Spine member for a powered lifting suit, 200 a year. It joins the hip frame to a shoulder head whose height can be set.

Measure from the axis of the cross tube, which is 36 mm wide and 26 mm deep. Our part is welded square to its upper side, and bonded plates bridge that joint up to 39 mm. The upper mouth lies 345.5 mm up and 64.3 mm toward the wearer, leaning 20 degrees that way.

A 30 × 20 mm slider enters the mouth by 132 mm and draws out 80. It runs in a 0.8 mm liner with about 0.4 mm of play. At 44 mm from the mouth, on the wearer's left, a locking pin's boss needs an 11 mm hole; at 40 mm, on the front, a stop screw's nut needs 4.2 mm. On the back, a battery dock and a cover each need two 6 mm holes, 18 mm apart, at 24 and 110 mm.

Worst load: 102 N m of fore-and-aft bending at the foot.

The slider needs a straight, accurate bore and the wearer's back needs a curve. A drawn 6061 tube with one bend gives both, and it welds to the cross tube.

The section is 36 × 26 mm with 2 mm walls. Its 32 × 22 mm bore leaves 1 mm a side round the slider: 0.8 for the liner and 0.2 of play.

From the joint the tube is straight to 116 mm, then turns 20 degrees at 300 mm radius. The outer wall stretches by only 13 / 300 = 4.3 %. The last 135 mm is straight, so the slider's 132 mm never reaches the bend.

All holes are drilled in a jig after bending, each through one wall only. The weakest place outside the bonded plates is just above them. Welding softens 6061-T6 for about 25 mm, so to 43 mm, and the plates end at 39. With the full 102 N m there, the plain tube's section modulus of about 1,810 mm³ gives 56 MPa, against a softened yield of about 105 MPa: a factor of 1.9. At the upper pair of 6 mm holes the metal keeps its 240 MPa. Even with the full 102 N m there, a section modulus of about 1,370 mm³ gives 75 MPa, a factor of 3.2.

The model, in CadQuery:

```python
"""Back tube: x up, y to the wearer's left, z backward. The cross tube's axis lies at x = 0, z = 98."""

import math
import cadquery as cq

TUBE_W, TUBE_H, TUBE_WALL, TUBE_Z = 36, 26, 2, 98
TUBE_BACK = TUBE_Z + TUBE_H / 2
SLIDER_W = 30
SLIDER_WALL = 2
STOP_IN, PIN_IN = 40, 44  # stop screw and plunger from the tube's mouth
RIVET_HOLE = 6
CLINCH_HOLE = 4.2
PIN_TRAVEL = 4
PLUNGER_THREAD = 15
PLUNGER_SEAT = SLIDER_W / 2 - SLIDER_WALL + PIN_TRAVEL + PLUNGER_THREAD
PLUNGER_SPIGOT = 11
ARCH_RISE, ARCH_R, ARCH_TURN, ARCH_RUN = 116, 300, 20, 135
ARCH_TOP_SCREWS = [(110, -9), (110, 9)]
DOCK_TUBE_SCREWS = [(24, -9), (24, 9)]

# directions along and square to the tube beyond the bend
turn = math.radians(ARCH_TURN)
ALONG = cq.Vector(math.cos(turn), 0, -math.sin(turn))
OUTWARD = cq.Vector(math.sin(turn), 0, math.cos(turn))
BEND_END = cq.Vector(ARCH_RISE, 0, TUBE_Z - ARCH_R) + OUTWARD * ARCH_R
BACK_MOUTH = BEND_END + ALONG * ARCH_RUN
BACK_PLUNGER = BACK_MOUTH - ALONG * PIN_IN


def tube_section(w, h, wall):
    bore = cq.Sketch().rect(w - 2 * wall, h - 2 * wall).vertices().fillet(0.4).reset()
    return cq.Sketch().rect(w, h).vertices().fillet(wall + 0.4).reset().face(bore, mode="s")


section = tube_section(TUBE_W, TUBE_H, TUBE_WALL)
rise = (
    cq.Workplane("YZ", origin=(TUBE_W / 2, 0, TUBE_Z))
    .placeSketch(section)
    .extrude(ARCH_RISE - TUBE_W / 2)
)
bend = (
    cq.Workplane("YZ", origin=(ARCH_RISE, 0, TUBE_Z))
    .placeSketch(section)
    .revolve(ARCH_TURN, (0, -ARCH_R, 0), (1, -ARCH_R, 0))
)
run = (
    cq.Workplane(cq.Plane(origin=BEND_END, xDir=(0, 1, 0), normal=ALONG))
    .placeSketch(section)
    .extrude(ARCH_RUN)
)
stock = bend.union(rise).union(run)

rivet_holes = (
    cq.Workplane("XY", origin=(0, 0, TUBE_Z))
    .pushPoints(DOCK_TUBE_SCREWS + ARCH_TOP_SCREWS)
    .circle(RIVET_HOLE / 2)
    .extrude(TUBE_BACK + 1 - TUBE_Z)
)
stop_hole = (
    cq.Workplane(cq.Plane(origin=BACK_MOUTH, xDir=ALONG, normal=OUTWARD))
    .center(-STOP_IN, 0)
    .circle(CLINCH_HOLE / 2)
    .extrude(-TUBE_H)
)
plunger_hole = (
    cq.Workplane(cq.Plane(origin=BACK_PLUNGER, xDir=ALONG, normal=(0, 1, 0)))
    .circle(PLUNGER_SPIGOT / 2)
    .extrude(PLUNGER_SEAT)
)

result = stock.cut(rivet_holes).cut(stop_hole).cut(plunger_hole)
```
